- One half of the housing round a drone's motor mount; it covers the -y side. The other half meets it at y = 0, on a non-setting sealant.
- Datum: rotor axis z, origin midway between the motors; the arm lies toward -x.
- Arm: a round beam, 53 mm in diameter, ends at x = -96. A 35 mm tube runs from it to x = -52.
- Top: a 69 mm motor plate at z = 43 to 46, with a 3 x 3 mm foam strip round its rim, to be squeezed by a third. Rain must run off the plate. The 70 mm motor turns above it.
- Bottom: an 88 mm lamp ring starts at z = -44.2; an 83 mm board lies at z = -41.
- Between them, boards and plugs reach 25 mm from the axis outboard, and 40 mm toward the arm.
- M3 threads: x = 0, z = -35 in a face at y = -10; x = -28, z = 34.5 in a face at y = -4.
- Sun, rain, knocks. 400 a year.

Four hundred a year, outdoors and in sight, suit a moulding in ASA, which keeps its colour in the sun. The wall is 1.6 mm.

The barrel is 88 mm wide at the lamp ring and narrows to 76 mm at the top. There the inside stands 2 mm from the motor plate and squeezes the foam by a third, while a thin ledge backs the strip from below. Two scuppers, 10 x 3 mm, have their sills 0.3 mm below the plate's top, so water leaves before it can stand.

A collar of 53 mm carries the beam's line on, and its end wall sits on the tube. Outboard, the barrel draws in to a 57 mm waist, which still clears the plugs.

Everything opens along y: scuppers, screw wells and window. The drain slot under the collar is halved by the seam. The mould therefore needs no slides. Two M3 screws in 6.4 mm wells hold the cover.

The model, in FreeCAD:

```python
"""Tip cover B."""

import math
import FreeCAD as App
import Part
from FreeCAD import Vector

CLEAR = {2.5: 2.9, 3: 3.4, 4: 4.5, 5: 5.5}  # clearance holes, ISO 273
RAIL_W = 6
CROSS_Z = 35
WEB_T = 8
TUBE_D = 35
COLLAR_X, BEAM_D = 96, 53  # seam between collar and beam
COLLAR_SEAM_L, COLLAR_SEAM = 62, (0.6, 0.4)  # a shallow groove along the collar's side, not a joint: length, then width and depth
TIP_WALL = 1.6
BARREL = [(44, -44), (40, 2), (38, 53)]  # radius, height: an arc
WAIST_D, WINDOW_X, WINDOW_Z, WINDOW_H, WINDOW_R = 57, -21, 2, 55, 9
DRAIN_X, DRAIN_L, DRAIN_W, DRAIN_SLOT, DRAIN_EYE = -73, 28, 10, (19, 3), 5  # pad under the collar, with a drain slot that ends in two round eyes
LEDGE_Z, LEDGE_D = 42, 66  # a ledge backs the foam strip
SCUPPER_X, SCUPPER_Z, SCUPPER = 16, 47.2, (10, 3)  # rain from the upper motor runs off its plate and out of two scuppers in each half, whose sills lie below the plate's top
COVER_WELLS = [(0, WEB_T / 2 + RAIL_W, -CROSS_Z, 2), (-28, WEB_T / 2, 34.5, 2.5)]  # x, y, z and floor of a cover's screws
SPOT_D, SPOT_DEPTH, SPOT_LEAN = 11, 0.6, 6  # round recess in the lower band, about its screw
WELL_D = 6.4
WELL_WALL = 1.3


def tan(degrees):
    return math.tan(math.radians(degrees))


def cone(point, d, height, draft=0.5, lean=0):
    """A boss or core pin that widens from its end, toward +y."""
    return Part.makeCone(d / 2, d / 2 + height * tan(draft), height, point, Vector(0, 1, tan(lean)))


def upright(radius):
    """A tall cylinder about the z axis, its seam on the -y side."""
    cylinder = Part.makeCylinder(radius, 200, Vector(0, 0, -100))
    return cylinder.rotated(Vector(0, 0, 0), Vector(0, 0, 1), -90)


def along(radius, length):
    """A cylinder from the origin along the collar, its seam on the -y side."""
    cylinder = Part.makeCylinder(radius, length)
    turn = App.Rotation(Vector(0, -1, 0), Vector(0, 0, 1), Vector(-1, 0, 0), "ZXY")
    cylinder.Placement = App.Placement(Vector(0, 0, 0), turn)
    return cylinder


def slot(length, width, height):
    """A solid with round ends, length along x, centred on the origin and standing on z = 0."""
    r = width / 2
    a = length / 2 - r
    edges = [
        Part.LineSegment(Vector(-a, -r, 0), Vector(a, -r, 0)).toShape(),
        Part.Arc(Vector(a, -r, 0), Vector(a + r, 0, 0), Vector(a, r, 0)).toShape(),
        Part.LineSegment(Vector(a, r, 0), Vector(-a, r, 0)).toShape(),
        Part.Arc(Vector(-a, r, 0), Vector(-a - r, 0, 0), Vector(-a, -r, 0)).toShape(),
    ]
    return Part.Face(Part.Wire(edges)).extrude(Vector(0, 0, height))


def tip_window(grow):
    """What the waist takes out of the barrel."""
    wires = []
    for y in (-3, 50):
        more = grow + y * tan(3)
        r = WINDOW_R + more
        x0, x1 = WINDOW_X - more, WINDOW_X - more + 100
        z0, z1 = WINDOW_Z - WINDOW_H / 2 - more, WINDOW_Z + WINDOW_H / 2 + more
        k = r * (1 - math.sqrt(0.5))
        # only the corners on the collar's side meet the barrel
        wires.append(Part.Wire([
            Part.LineSegment(Vector(x0 + r, y, z0), Vector(x1, y, z0)).toShape(),
            Part.LineSegment(Vector(x1, y, z0), Vector(x1, y, z1)).toShape(),
            Part.LineSegment(Vector(x1, y, z1), Vector(x0 + r, y, z1)).toShape(),
            Part.Arc(Vector(x0 + r, y, z1), Vector(x0 + k, y, z1 - k), Vector(x0, y, z1 - r)).toShape(),
            Part.LineSegment(Vector(x0, y, z1 - r), Vector(x0, y, z0 + r)).toShape(),
            Part.Arc(Vector(x0, y, z0 + r), Vector(x0 + k, y, z0 + k), Vector(x0 + r, y, z0)).toShape(),
        ]))
    return Part.makeLoft(wires, True, True).cut(upright(WAIST_D / 2 - grow))


def tip_body(wall):
    """Barrel and collar; with a wall, the room inside them. Whole, but shaped on the +y side only."""
    def beyond(point, x, z):
        slab = Part.makeBox(2000, 2000, 20, Vector(-1000, -1000, 0))
        slab.Placement = App.Placement(point, App.Rotation(Vector(0, 0, 1), Vector(x, tan(0.7), z)))  # end faces have draft too
        return slab

    rows = [Vector(0, wall - r, z) for r, z in BARREL]
    flank = Part.Arc(*rows).toShape()
    rest = Part.makePolygon([rows[0], Vector(0, 0, rows[0].z), Vector(0, 0, rows[-1].z), rows[-1]])
    barrel = Part.Face(Part.Wire([flank] + rest.Edges)).revolve(Vector(0, 0, 0), Vector(0, 0, 1), 360)
    collar = along(BEAM_D / 2 - wall, COLLAR_X).cut(beyond(Vector(0.2 + wall - COLLAR_X, 0, 0), -1, 0))
    body = barrel.fuse(collar)
    # the edge where the collar meets the barrel
    joint = [e for e in body.Edges if e.Length > BEAM_D and -45 < e.CenterOfMass.x < -25]
    body = body.makeFillet(4 + wall / 2, joint)
    body = body.cut(tip_window(wall))
    if wall:
        return body.fuse(along(TUBE_D / 2 + 0.15, COLLAR_X + 1))  # the collar's end wall sits on the tube
    body = body.cut(beyond(Vector(0, 0, BARREL[0][1]), 0, -1))
    return body.cut(beyond(Vector(0, 0, BARREL[-1][1]), 0, 1))


def tip_cover_forms():
    """The outside and the inside of the cover on the +y side."""
    seats = [(Vector(x, y, z), floor) for x, y, z, floor in COVER_WELLS]
    drain_z = 1 - BEAM_D / 2 - 1.8  # underside of the drain's pad

    outside = tip_body(0)
    axis = Part.makeLine(seats[0][0], seats[0][0] + Vector(0, 100, 0))
    band_y = max(v.Y for v in outside.common(axis).Vertexes)
    outside = outside.fuse(slot(DRAIN_L, DRAIN_W, 1.8).translated(Vector(DRAIN_X, 0, drain_z)))
    groove = Vector(COLLAR_SEAM_L / 2 - COLLAR_X, BEAM_D / 2 - COLLAR_SEAM[1], 0)
    outside = outside.cut(wedge(groove, COLLAR_SEAM_L, COLLAR_SEAM[0], 3, 15))
    spot = Vector(seats[0][0].x, band_y - SPOT_DEPTH, seats[0][0].z)
    outside = outside.cut(cone(spot, SPOT_D, 3, 15, SPOT_LEAN))
    for seat, floor in seats:
        outside = outside.cut(cone(seat + Vector(0, floor, 0), WELL_D, 40))
        outside = outside.cut(Part.makeCylinder(CLEAR[3] / 2, floor, seat, Vector(0, 1, 0)))

    ledge = wedge(Vector(0, -1, LEDGE_Z), 90, 1, 45, 0.55).cut(upright(LEDGE_D / 2))

    length, width = DRAIN_SLOT
    drain = Part.makeBox(length, width, 4.8, Vector(DRAIN_X - length / 2, -width / 2, drain_z))
    for x in (-length / 2, length / 2):
        drain = drain.fuse(Part.makeCylinder(DRAIN_EYE / 2, 4.8, Vector(DRAIN_X + x, 0, drain_z)))
    inside = tip_body(TIP_WALL).fuse(drain.removeSplitter())
    for x in (SCUPPER_X, -SCUPPER_X):
        scupper = slot(*SCUPPER, 20)
        scupper.Placement = App.Placement(Vector(x, 45, SCUPPER_Z), App.Rotation(Vector(1, 0, 0), 90))
        inside = inside.fuse(scupper)
    inside = inside.cut(ledge)
    for seat, _ in seats:
        inside = inside.cut(cone(seat, WELL_D + 2 * WELL_WALL, 40))
    return outside, inside


def make_tip_cover_a():
    outside, inside = tip_cover_forms()
    half = Part.makeBox(400, 200, 400, Vector(-200, 0, -200))
    return outside.cut(inside).common(half).removeSplitter()


def wedge(point, length, width, depth, draft):
    """A rib, or the seat in one: length along x, its narrow face at the point, widening toward +y."""
    wide = width / 2 + depth * tan(draft)
    corners = [(0, -width / 2), (0, width / 2), (depth, wide), (depth, -wide), (0, -width / 2)]
    outline = Part.makePolygon([point + Vector(-length / 2, y, z) for y, z in corners])
    return Part.Face(outline).extrude(Vector(length, 0, 0))


result = make_tip_cover_a().mirror(Vector(0, 0, 0), Vector(0, 1, 0))
Part.show(result)
```
